Please design the closure for the open ends of our bridge beams. Each beam is a steel box tube, 100 wide and 160 high, with 10 mm walls and outside corners of 15 mm radius, cut square. Four ends per machine and 30 machines a year make 120 closures.

It carries no load. It has to keep hands and rubbish out of the tube, stay on for good and take paint with the rest of the bridge. It needn't be airtight. Close beyond the beam's end there is only the bridge's sole plate with its bolts: it is 20 mm thick, gets welded under the beam after the closure is on, and runs 55 mm past the end, its top level with the tube's underside. The closure mustn't stick out past the tube's underside, where that plate lies, nor past its sides, where other things get bolted on.

With no load to carry, a flat plate welded to the end is enough. I laser-cut it from 5 mm S235, the same kind of steel as the tube, so it welds and paints like the rest.

The plate is 96 x 156 mm, 2 mm inside the tube's outline all round. That step gives the weld a corner to lie in and keeps the bead from standing proud of the beam's sides. The corner radius of 13 mm follows the tube's 15 at the same distance. The plate still covers 8 mm of the 10 mm wall, so it can't drop into the tube while it is tacked.

Two 12 mm holes go through the upper half, 48 mm apart and 43 mm above the middle. They open into the hollow of the tube and are too small for a hand.

The part in build123d (millimetres):

```python
"""Beam cap."""

from build123d import *

UP = (0, 0, 1)
TUBE_R = 15
BEAM_W = 100
BEAM_H = 160
BEAM_CAP_T = 5
BEAM_CAP_HOLE, BEAM_CAP_HOLES = 12, [(-24, 43), (24, 43)]


def slab(xs, ys, zs, r=0, mode=Mode.ADD):
    """Extrudes a rectangle, with corners of radius r."""
    with BuildSketch(Plane.XY.offset(zs[0])) as outline:
        with Locations((sum(xs) / 2, sum(ys) / 2)):
            Rectangle(abs(xs[1] - xs[0]), abs(ys[1] - ys[0]))
        if r:
            fillet(outline.vertices(), r)
    extrude(outline.sketch, zs[1] - zs[0], mode=mode)


def span(width, middle=0):
    return middle - width / 2, middle + width / 2


def bosses(d, points, way, length, mode=Mode.ADD):
    with BuildSketch(*[Plane(point, z_dir=way) for point in points]) as circles:
        Circle(d / 2)
    extrude(circles.sketch, length, dir=way, mode=mode)


def holes(d, points, way, depth):
    bosses(d, points, way, depth, Mode.SUBTRACT)


def pierce(d, points, thickness):
    """Holes through a plate that lies on z = 0."""
    holes(d, [(x, y, 0) for x, y in points], UP, thickness)


with BuildPart() as cap:
    slab(span(BEAM_W - 4), span(BEAM_H - 4), (0, BEAM_CAP_T), r=TUBE_R - 2)
    pierce(BEAM_CAP_HOLE, BEAM_CAP_HOLES, BEAM_CAP_T)

result = cap.part
```
